Two of the four rotors on a 1.39 kg quadcopter turn clockwise, seen from above. This is their propeller.

- Thrust: 3.4 N in hover, for no more than 35 W at the shaft; about 7 N at 9,500 rpm, for no more than 0.15 N m.
- It is held by an aluminium nut with a knurled shank, 9 mm across and 8.8 mm long, under a dome 12 mm across. The shank's lower end (z = 0) seats on the motor, on a face 11 mm across. The nut alone must take the clamping force, and it stays with the propeller for life.
- The motor's top falls away from that face to 3 mm lower at 28 mm diameter.
- The nearest rotor axis is 267 mm away and has a propeller of the same size. Keep at least 30 mm between tips.
- Users knock it on grass and branches.
- 200,000 a year.

Hover power falls as the diameter grows, and the tip gap allows 237 mm. At 222 mm the gap is 45 mm. The ideal power for 3.4 N is then about 20 W; at an efficiency of 0.65 that makes 31 W, to be tested.

Blades must stay stiff and yet survive knocks, so they are nylon with 30 % glass, moulded. The hub is moulded round the nut's knurled shank, which locks the two for good. It is 13.4 mm across, which leaves 2.2 mm of wall. It starts 0.3 mm above the shank's end, so that only metal seats on the motor.

The blades are widest, 25 mm, at about a third of the radius, and taper to the tip. Thickness goes from 2.6 mm at the root to 0.9 mm. Over most of the span they stand at 13 to 15 degrees. The sections have flat undersides and edges 0.6 mm thick, which fill in the mould and aren't sharp to handle. The leading edge faces clockwise.

The model, in FreeCAD:

```python
"""Propeller CW. Two rotors take the other hand, or the craft could not hold its heading."""

import FreeCAD as App
import Part
from FreeCAD import Vector

HUB_D, HUB_HIGH, HUB_BORE = 13.4, 8.8, 9
HUB_LOW = 0.3  # the moulded-in cap seats on the bell, and the hub and its gates stay clear of it
BLADE_Z = 4.8
BLADE_ROWS = [(5, 3.2, 1.9, -3.2, -1.6, 2.6), (14, 8.4, 2.7, -10.4, -3.2, 2.4), (24, 10.8, 2.8, -14, -3.2, 2.2), (36, 10.7, 2.7, -14.3, -2.9, 2),
              (52, 9.3, 2.5, -13, -2.6, 1.8), (70, 7.6, 2.4, -11.2, -2.1, 1.6), (88, 5.8, 2.2, -8.7, -1.6, 1.4), (100, 4.5, 2, -6.4, -1.1, 1.2),
              (107, 3, 1.6, -4, -0.5, 1.1), (111, 0.8, 0.9, -1.4, 0.3, 0.9)]
BLADE_EDGE = 0.6


def turned(*corners):
    """A body turned about z from (radius, z) corners."""
    points = [Vector(r, 0, z) for r, z in corners]
    outline = Part.Face(Part.makePolygon(points + points[:1]))
    return outline.revolve(Vector(0, 0, 0), Vector(0, 0, 1), 360)


def blade_section(radius, lead_y, lead_z, trail_y, trail_z, thick):
    """A flat-bottomed aerofoil."""
    lead, trail = Vector(radius, lead_y, BLADE_Z + lead_z), Vector(radius, trail_y, BLADE_Z + trail_z)
    edge = Vector(0, 0, BLADE_EDGE / 2)
    back = Part.BSplineCurve()
    back.interpolate([lead + (trail - lead) * along + edge + Vector(0, 0, (thick - BLADE_EDGE) * rise)
                      for along, rise in ((0, 0), (0.12, 0.68), (0.35, 1), (0.7, 0.66), (1, 0))])
    return Part.Wire([back.toShape(), *Part.makePolygon([trail + edge, trail - edge, lead - edge, lead + edge]).Edges])


def make_propeller_ccw():
    # solid, not ruled, not closed, degree up to 8
    blade = Part.makeLoft([blade_section(*row) for row in BLADE_ROWS], True, False, False, 8)
    hub = turned((0, HUB_LOW), (HUB_D / 2 - 0.3, HUB_LOW), (HUB_D / 2 - 0.1, HUB_LOW + 0.3), (HUB_D / 2, BLADE_Z), (HUB_D / 2 - 0.08, HUB_HIGH), (0, HUB_HIGH))
    propeller = hub.multiFuse([blade, blade.rotated(Vector(0, 0, 0), Vector(0, 0, 1), 180)])
    return propeller.cut(Part.makeCylinder(HUB_BORE / 2, HUB_HIGH)).removeSplitter()


result = make_propeller_ccw().mirror(Vector(0, 0, 0), Vector(0, 1, 0))
Part.show(result)
```
